Four identical reduction gears, two in each side of a teaching robot's gearbox, each slow the motion 3:1 and pass it on. They spin loose on parallel shafts 12 mm apart, one a 3.5 mm round, the other a 3 mm hexagon. Heights are from the gear's own inner face.

- Driver, in both places: 12 teeth, module 0.5, 20 degrees, shift +0.35, root radius 2.5, tip radius 3.65.
- Driven gear: 36 teeth, shift -0.35, root radius 8.25, tip radius 9.4. It lies at heights 3.8 to 6.3 mm in one place and 3.5 to 7.0 mm in the other.
- Length free on the shaft: 7.45 mm.
- A housing post passes 9.8 mm from the axis.
- Worst tooth load: 12.7 N on the output side, over a 3.5 mm face.
- Up to 965 rpm, greased.
- 8,000 a year.

A 3:1 step from a 12-tooth driver needs 36 teeth, and the output must be 12 teeth again. Both are moulded together in acetal, so one tool serves all four places.

The large gear is 2.5 mm wide with a 9.4 mm tip radius, which clears the post. A recess 1 mm deep leaves a 1.5 mm web, closer to the other walls, so the gear cools evenly. The small gear runs to 7.1 mm and covers the driven gear in both places.

Twelve plain teeth would be undercut. A shift of +0.35 thickens them to 0.91 mm, and they keep that down to the root. At 12.7 N on the tip, 14.6 N·mm over 0.49 mm³ gives 30 MPa, under half of acetal's yield.

The bore is 3.7 mm: 0.2 mm of play on the round shaft and 0.24 on the hexagon's corners. The teeth are long, with only 0.1 mm of clearance at the root, so they stay in mesh when that play is used up.

The model, in FreeCAD:

```python
"""Step gear."""

import math

import FreeCAD as App
import Part
from FreeCAD import Vector

MODULE = 0.5
SMALL_TEETH = 12
LARGE_TEETH = 36
TOOTH = {SMALL_TEETH: (0.35, 2.5, 3.65), LARGE_TEETH: (-0.35, 8.25, 9.4)}
THINNING = 0.03
ROOT_FILLET = 0.15
STEP_FACE = 2.5
STEP_L = 7.1
GEAR_BORE = 3.7


def polar(radius, angle):
    return Vector(radius * math.cos(angle), radius * math.sin(angle), 0)


def involute(angle):
    return math.tan(angle) - angle


def half_tooth(teeth, radius):
    """Half the angle that a 20 degree involute tooth takes up at this radius."""
    pressure, pitch_r, shift = math.radians(20), MODULE * teeth / 2, TOOTH[teeth][0]
    thick = MODULE * (math.pi / 2 + 2 * shift * math.tan(pressure)) - THINNING
    return thick / (2 * pitch_r) + involute(pressure) - involute(math.acos(min(1, pitch_r * math.cos(pressure) / radius)))


def corner_arc(before, corner, after, radius):
    """Start, middle and end of the arc that rounds a corner."""
    u, v = (before - corner).normalize(), (after - corner).normalize()
    half = u.getAngle(v) / 2
    reach = radius / math.tan(half)
    middle = corner + (u + v).normalize() * (radius / math.sin(half) - radius)
    return corner + u * reach, middle, corner + v * reach


def gear_outline(teeth):
    """A spur gear with a tooth on the x axis."""
    _, root, tip = TOOTH[teeth]
    foot = MODULE * teeth / 2 * math.cos(math.radians(20))
    flank = [(r, half_tooth(teeth, r)) for r in (foot, (foot + tip) / 2, tip)]
    step, heel = 2 * math.pi / teeth, math.asin(foot * math.sin(flank[0][1]) / root)  # a tooth keeps its full thickness down to the root
    edges = []
    for k in range(teeth):
        mid = k * step
        rising = [polar(r, mid - a) for r, a in flank]
        falling = [polar(r, mid + a) for r, a in reversed(flank)]
        edges.append(Part.Arc(*rising).toShape())
        edges.append(Part.makeLine(rising[-1], falling[0]))
        edges.append(Part.Arc(*falling).toShape())

        # the gap to the next tooth
        p1, p2 = falling[-1], polar(root, mid + heel)
        p3, p4 = polar(root, mid + step - heel), polar(foot, mid + step - flank[0][1])
        if teeth == LARGE_TEETH:
            a = corner_arc(p1, p2, p3, ROOT_FILLET)
            b = corner_arc(p2, p3, p4, ROOT_FILLET)
            edges += [
                Part.makeLine(p1, a[0]),
                Part.Arc(*a).toShape(),
                Part.makeLine(a[2], b[0]),
                Part.Arc(*b).toShape(),
                Part.makeLine(b[2], p4),
            ]
        else:
            edges += [Part.makeLine(p1, p2), Part.makeLine(p2, p3), Part.makeLine(p3, p4)]
    return Part.Face(Part.Wire(edges))


gear = gear_outline(LARGE_TEETH).extrude(Vector(0, 0, STEP_FACE))
gear = gear.cut(Part.makeCylinder(7, 1, Vector(0, 0, STEP_FACE - 1)))  # dished to an even wall
gear = gear.fuse(gear_outline(SMALL_TEETH).extrude(Vector(0, 0, STEP_L))).removeSplitter()

gear = gear.cut(Part.makeCylinder(GEAR_BORE / 2, STEP_L + 2, Vector(0, 0, -1)))
sink = 0.15 / math.tan(math.radians(36 / 2))
gear = gear.cut(Part.makeCone(GEAR_BORE / 2, GEAR_BORE / 2 + 0.15, sink, Vector(0, 0, STEP_L - sink)))

result = gear
Part.show(result)
```
